- Carries a small six-axis arm on a bench and houses its first motor and gear. Datum: bench face on the upright axis, x rearward, z up.
- Bench: four M10 at x and y ±75 mm; two 6 mm dowels at x -75, y ±52.
- Gear ring, 158 across: seats at z 171, with a 130 mm spigot reaching 27 down, eight M5 screws on a 144 circle and a 5 mm dowel at x -72.
- Motor plate: top face at z 103.3, M5 slots at x 71 and 103, y ±40. The 60 mm square motor at x 87 hangs down to z 13.5 and goes in from below.
- Connector panel at x 157, six M4; its sockets need 90 mm of width from z 30 to 122.
- User accessories: two M8, 75 apart, on each side at y ±80, z 156, with an M5 midway between them.
- Closing plate below, 1.5 mm thick: six M4, at x -47, y ±47; x 60, y ±53.5; and x 145, y ±45.
- Earth: one M4 screw inside, from below, on a bare face at x 130, y 41, z 23.
- Peak load: 155 N m overturning, 137 N m twisting.
- Indoors, IP40. 1,000 a year.

The base must be open below, above and behind, yet stiff and closed round the sides. I gravity die cast it in A356 round one sand core that runs out through those three openings. The mould parts on the middle plane, with 1 degree of draft.

The box has 5 mm walls and the column 7 mm. The foot is 14 mm thick, and overturning puts only 155 / 0.15 / 2 = 0.5 kN on each of two bolts. The column's top flange is also 14 mm, which takes M5 threads 11 mm deep. That flange is heavy and would freeze last, so three 20 mm ribs inside the column feed it from the foot.

Two rails cast into the box carry the motor plate, so the motor enters from below and its screws are reached the same way. The underside has a 4 mm recess for a closing plate. The bench, ring and panel faces are drawn finished, without draft, so the casting carries extra metal there: 1 mm at the sides, rising with the draft to 2.6 mm at most on the middle plane. These faces, the recess, the earth screw's face, the 130 mm seat, threads and dowel holes are machined, then the outside is painted.

Sharp inside corners, as where the column meets the foot, could tear as the casting freezes, so mould and core round them to a 2 mm radius. Beside the box that still leaves each bench bolt 75 - 63 - 2 = 10 mm, the radius of an M10 washer. The program draws the radius where column and box meet the foot, inside the column at its floor and flange, and along the rails. Round the column it runs out in a skirt that slopes at about 30 degrees, which takes up the draft on the foot. At the ribs and every other inside corner the casting drawing asks for the same 2 mm.

The model, in CadQuery:

```python
"""Base."""

import math
import cadquery as cq

UP = (0, 0, 1)
DOWN = (0, 0, -1)
REAR = (1, 0, 0)
SIDES = (-1, 1)
DRAFT = 1
WALL = 5
LEAD_IN = 0.5
CAST_EDGE = 0.5
CAST_COVE = 2  # radius in the casting's inside corners, against tearing as it freezes
REAM_ROOM = 0.6
PRESS = 0.03
HEAVY_PLATE = 4.76
PITCH = {2.5: 0.45, 3: 0.5, 4: 0.7, 5: 0.8, 6: 1, 8: 1.25}
J1_UNIT_OUTZ, J1_UNIT_TAIL = 21, 33.5
J1_MOTOR_PULLEY = 18.5  # flange face to the belt's middle
J1_BELT = (60, 60, 118)  # motor, driven, teeth: HTD 3M
BELT_PITCH = 3
EARTH_FACE, EARTH_SPOT, EARTH_LUG = 11, 1, 13  # the bare spot face under the earth screw, and the width of its lug


def pitch_radius(teeth):
    return teeth * BELT_PITCH / (2 * math.pi)


def centres(motor, driven, teeth):
    """Distance between the pulleys that an endless belt asks for."""
    a, b = pitch_radius(driven), pitch_radius(motor)
    c = teeth * BELT_PITCH / 2
    for _ in range(20):
        slant = math.asin((a - b) / c)
        c = (teeth * BELT_PITCH - a * (math.pi + 2 * slant) - b * (math.pi - 2 * slant)) / (2 * math.cos(slant))
    return c


def polar(r, angle, centre=(0, 0)):
    return centre[0] + r * math.cos(math.radians(angle)), centre[1] + r * math.sin(math.radians(angle))


def circle_of(n, pcd, centre=(0, 0), start=None):
    """A bolt circle; by default it straddles the first axis."""
    return [polar(pcd / 2, (180 / n if start is None else start) + k * 360 / n, centre) for k in range(n)]


def pairs(*spots):
    return [(a, s * b) for a, b in spots for s in SIDES]


def pairs_across(*spots):
    return [(s * a, b) for a, b in spots for s in SIDES]


FOOT, FOOT_T, FOOT_R, FOOT_BOLTS, FOOT_HOLE, FOOT_DOWEL_Y = 180, 14, 12, 150, 11, 52
FOOT_EDGE, FOOT_SINK = 1.5, 14
FOOT_SINK_Z = FOOT_T + (FOOT / 2 - FOOT_BOLTS / 2) * math.tan(math.radians(DRAFT))
COLUMN_R, COLUMN_TOP_R, COLUMN_TOP, COLUMN_WALL, COLUMN_FLANGE = 81.5, 79, 171, 7, 14
BOX_END, BOX_HALF, BOX_EAVE, BOX_ROOF_HALF, BOX_ROOF, BOX_BACK = 157, 63, 114, 47, 158, 8
PAD_W, PAD_H, PAD_Z, PAD_Y, PAD_HOLES = 90, 18, 156, 80, 75
BASE_FLOOR, HATCH_DEPTH = 12, 4
FEED_RIB, FEED_RIBS = 20, [polar(77, a) for a in (90, 180, 270)]  # inside the column, they feed its flange from the foot as it freezes
HATCH_SCREWS = pairs((-47, 47), (60, 53.5), (145, 45))
PANEL_SCREWS = pairs_across((55, 16), (55, 105), (39, 148))
RING_SPIGOT = 130
RING_PCD = 144
RING_DOWEL, RING_DOWEL_L, RING_DOWELS = 5, 20, [(-RING_PCD / 2, 0)]  # the spigot centres the ring, and one dowel clocks it
BASE_EARTH = (130, 41, 22)
J1_OUT = 174
J1_SEAT = J1_OUT - J1_UNIT_OUTZ
J1_BELT_Z = J1_SEAT - J1_UNIT_TAIL - 2.5
J1_MOTOR_X, J1_MOTOR_Z = centres(*J1_BELT), J1_BELT_Z - J1_MOTOR_PULLEY
J1_SLOTS = pairs((-16, 40), (16, 40))
RAIL_Z, RAIL_Y = J1_MOTOR_Z + HEAVY_PLATE, 34


def at_x(x, spots):
    return [(x, y, z) for y, z, *_ in spots]


def at_y(y, spots):
    return [(x, y, z) for x, z, *_ in spots]


def at_z(z, spots):
    return [(x, y, z) for x, y, *_ in spots]


def shifted(spots, by):
    return [(a + by[0], b + by[1]) for a, b in spots]


def sink(body, table):
    """Cuts a table of holes into the body."""
    for kind, at, out, d, depth, _ in table:
        face = cq.Workplane(cq.Plane(at[0], normal=out))
        spots = face.pushPoints([face.plane.toLocalCoords(cq.Vector(*p)) for p in at])
        body = body.cut(spots.circle(d / 2).extrude(-depth))
        if kind == "tap":
            body = body.cut(spots.circle((d - PITCH[d]) / 2).extrude(-(depth + 2 * PITCH[d])))
        if kind == "ream":
            body = body.cut(spots.circle(d / 2 - 0.1).extrude(-(depth + REAM_ROOM)))
        if kind == "fit":
            cone = cq.Solid.makeCone(d / 2 + LEAD_IN, d / 2 - LEAD_IN, 2 * LEAD_IN, cq.Vector(0, 0, 0), cq.Vector(0, 0, -1))
            body = body.cut(spots.eachpoint(lambda loc: cone.moved(loc), True))
    return body


def earth_holes(at, out, depth=9):
    bare = tuple(a - o * EARTH_SPOT for a, o in zip(at, out))
    return [("pocket", [at], out, EARTH_FACE, EARTH_SPOT, "earth face"), ("tap", [bare], out, 4, depth, "earth screw")]


def symmetric(half):
    return [*half, *[(-a, b) for a, b in half[::-1] if a]]


def coved(points, coves):
    """An outline with the casting's radius at those of its corners that are named as coves."""
    sketch = cq.Sketch().polygon([*points, points[0]])
    for a, b in coves:
        sketch = sketch.reset().vertices(cq.selectors.NearestToPointSelector((a, b, 0))).fillet(CAST_COVE)
    return sketch.reset()


def along(sketch, x0, x1):
    """A cross section (y, z), drawn from x0 to x1."""
    return cq.Workplane("YZ", origin=(x0, 0, 0)).placeSketch(sketch).extrude(x1 - x0)


def turned(profile, coves):
    """Revolves a half section of (diameter, z) corners, some of them coves."""
    sketch = coved([(d / 2, z) for d, z in profile], [(d / 2, z) for d, z in coves])
    return cq.Workplane("XZ").placeSketch(sketch).revolve(360, (0, 0, 0), (0, 1, 0))


BOX_SECTION = symmetric([(BOX_HALF - 3, 0), (BOX_HALF, 3), (BOX_HALF, BOX_EAVE), (BOX_ROOF_HALF, BOX_ROOF), (0, BOX_ROOF + 1)])
PANEL_WINDOW = symmetric([(50, 26), (50, 112), (38, 140)])


def hatch(grow, low, high):
    """The opening under the base, or, grown, the recess for the plate that shuts it"""
    r, end, half = 60 + 1.4 * grow, 139 + 1.4 * grow, 49 + grow
    neck = math.sqrt(r**2 - half**2)
    return (
        cq.Workplane("XY", origin=(0, 0, low))
        .moveTo(neck, -half)
        .lineTo(end, -half)
        .lineTo(end, half)
        .lineTo(neck, half)
        .threePointArc((-r, 0), (neck, -half))
        .close()
        .extrude(high - low)
        .edges("|Z")
        .fillet(11)
    )


def base_outside():
    half, crown = FOOT / 2, FOOT / 2 * math.tan(math.radians(DRAFT))
    slope = (
        cq.Workplane("YZ")
        .polyline([(-FOOT, 0), (0, 0), (0, FOOT_T + crown), (-FOOT, FOOT_T - crown)])
        .close()
        .extrude(FOOT, both=True)
    )
    foot = (
        cq.Workplane("XY")
        .polyline([(-half - crown, 0), (-half, -half), (half, -half), (half + crown, 0)])
        .close()
        .extrude(2 * FOOT_T)
        .edges("|Z and <Y")
        .fillet(FOOT_R)
        .intersect(slope)
        .faces(">Z")
        .edges("not >Y")
        .fillet(FOOT_EDGE)
        .mirror("XZ", union=True)
    )

    skirt = 2 * (COLUMN_R + 6)  # it slopes down from the column into the foot
    root = (2 * (COLUMN_R - (COLUMN_R - COLUMN_TOP_R) * (FOOT_T + 1.5) / (COLUMN_TOP - 1)), FOOT_T + 2.5)
    column = turned([(0, 1), (skirt, 1), (skirt, FOOT_T - 1), root, (2 * COLUMN_TOP_R, COLUMN_TOP), (0, COLUMN_TOP)], [root])

    box = cq.Workplane("YZ").polyline(BOX_SECTION).close().extrude(BOX_END)
    side, sole = BOX_HALF - 0.05, FOOT_T + 0.3  # just under the skin of box and foot, so that only the cove between them shows
    cove = along(coved(symmetric([(BOX_HALF + 3, 5), (BOX_HALF + 3, sole), (side, sole), (side, 20)]), pairs_across((side, sole))), 0, FOOT / 2 - 2)

    pads = (
        cq.Workplane("XZ", origin=(0, 0, PAD_Z))
        .placeSketch(cq.Sketch().rect(PAD_W + 2, PAD_H + 2).vertices().fillet(3).reset())
        .extrude(PAD_Y, taper=DRAFT)
        .faces("<Y")
        .edges()
        .chamfer(CAST_EDGE)
        .mirror("XZ", union=True)
    )

    # lug on the roof
    lug = (
        cq.Workplane("XZ")
        .polyline([(70, BOX_ROOF - 2), (106, BOX_ROOF - 2), (100, BOX_ROOF + 4), (70, BOX_ROOF + 4)])
        .close()
        .extrude(8, taper=DRAFT)
        .mirror("XZ", union=True)
    )
    return foot.union(column).union(box).union(cove).union(pads).union(lug)


def base_room(past=1):
    """The core, running out through bottom, top and rear"""
    top, neck = COLUMN_TOP - COLUMN_FLANGE, RING_SPIGOT - 6
    room = (
        cq.Workplane("YZ")
        .polyline(BOX_SECTION)
        .close()
        .offset2D(-WALL, "intersection")
        .extrude(BOX_END - BOX_BACK)
        .cut(cq.Workplane("XY").box(2 * BOX_END, 2 * BOX_END, BASE_FLOOR, centered=(True, True, False)))
    )
    for s in SIDES:  # rails for the motor plate
        wall = BOX_HALF - WALL + 0.05  # just under the wall's skin
        under, over = (s * wall, RAIL_Z), (s * wall, RAIL_Z + 9.8)
        rail = [
            (s * RAIL_Y, RAIL_Z),
            under,
            (s * wall, RAIL_Z - 5),
            (s * BOX_HALF, RAIL_Z - 5),
            (s * BOX_HALF, RAIL_Z + 16),
            (s * (wall - 2), RAIL_Z + 16),
            over,
            (s * RAIL_Y, RAIL_Z + 9),
        ]
        room = room.cut(along(coved(rail, [under, over]), J1_MOTOR_X - 24, J1_MOTOR_X + 24))

    floor, flange = (2 * (COLUMN_R - COLUMN_WALL), BASE_FLOOR), (2 * (COLUMN_TOP_R - COLUMN_WALL), top - 2)
    room = room.union(turned([(0, BASE_FLOOR), floor, flange, (neck, top), (neck, COLUMN_TOP + past), (0, COLUMN_TOP + past)], [floor, flange]))
    ribs = cq.Workplane("XY", origin=(0, 0, BASE_FLOOR)).pushPoints(FEED_RIBS).circle(FEED_RIB / 2).extrude(top - BASE_FLOOR)
    room = room.cut(ribs).union(hatch(0, -past, BASE_FLOOR + 1))

    x, y, z = BASE_EARTH
    earth_lug = cq.Workplane("XY", origin=(x, y + 10, z)).slot2D(20 + EARTH_LUG, EARTH_LUG, 90).extrude(8)
    panel = (
        cq.Workplane("YZ", origin=(BOX_END - BOX_BACK - 1, 0, 0))
        .polyline(PANEL_WINDOW)
        .close()
        .extrude(BOX_BACK + 1 + past)
        .edges("|X")
        .fillet(6)
    )
    return room.cut(earth_lug).union(panel)


# kind, at, out, d, depth, name; kind: drill, ream, tap, pocket, or fit (bored, with a lead-in)
BASE_HOLES = [
    ("drill", at_z(0, pairs((-FOOT_BOLTS / 2, FOOT_BOLTS / 2), (FOOT_BOLTS / 2, FOOT_BOLTS / 2))), DOWN, FOOT_HOLE, FOOT_T + 1, "foot bolts"),
    ("ream", at_z(0, pairs((-FOOT_BOLTS / 2, FOOT_DOWEL_Y))), DOWN, 6, FOOT_T + 1, "foot dowels"),
    ("tap", at_z(HATCH_DEPTH, HATCH_SCREWS), DOWN, 4, 10, "bottom plate"),
    ("tap", at_z(RAIL_Z, shifted(J1_SLOTS, (J1_MOTOR_X, 0))), DOWN, 5, 12, "motor plate"),
    ("fit", [(0, 0, COLUMN_TOP)], UP, RING_SPIGOT, COLUMN_FLANGE + 4, "ring seat"),
    ("tap", at_z(COLUMN_TOP, circle_of(8, RING_PCD)), UP, 5, 11, "ring"),
    ("ream", at_z(COLUMN_TOP, RING_DOWELS), UP, RING_DOWEL - PRESS, RING_DOWEL_L / 2, "ring dowels"),
    ("tap", at_x(BOX_END, PANEL_SCREWS), REAR, 4, 10, "panel"),
    *[("tap", at_y(s * PAD_Y, pairs_across((PAD_HOLES / 2, PAD_Z))), (0, s, 0), 8, 9, "side pad") for s in SIDES],
    *[("tap", [(0, s * PAD_Y, PAD_Z)], (0, s, 0), 5, 7, "side pad, middle") for s in SIDES],
    *earth_holes(BASE_EARTH, DOWN),
]

base = base_outside().cut(base_room()).cut(hatch(9, 0, HATCH_DEPTH))
base = sink(base, BASE_HOLES)

foot_cone = cq.Solid.makeCone(FOOT_SINK / 2 - 2, FOOT_SINK / 2 + 2, 4)
foot_sinks = (
    cq.Workplane("XY", origin=(0, 0, FOOT_SINK_Z - 2))
    .rect(FOOT_BOLTS, FOOT_BOLTS, forConstruction=True)
    .vertices()
    .eachpoint(lambda loc: foot_cone.moved(loc), True)
)

result = base.cut(foot_sinks)
```
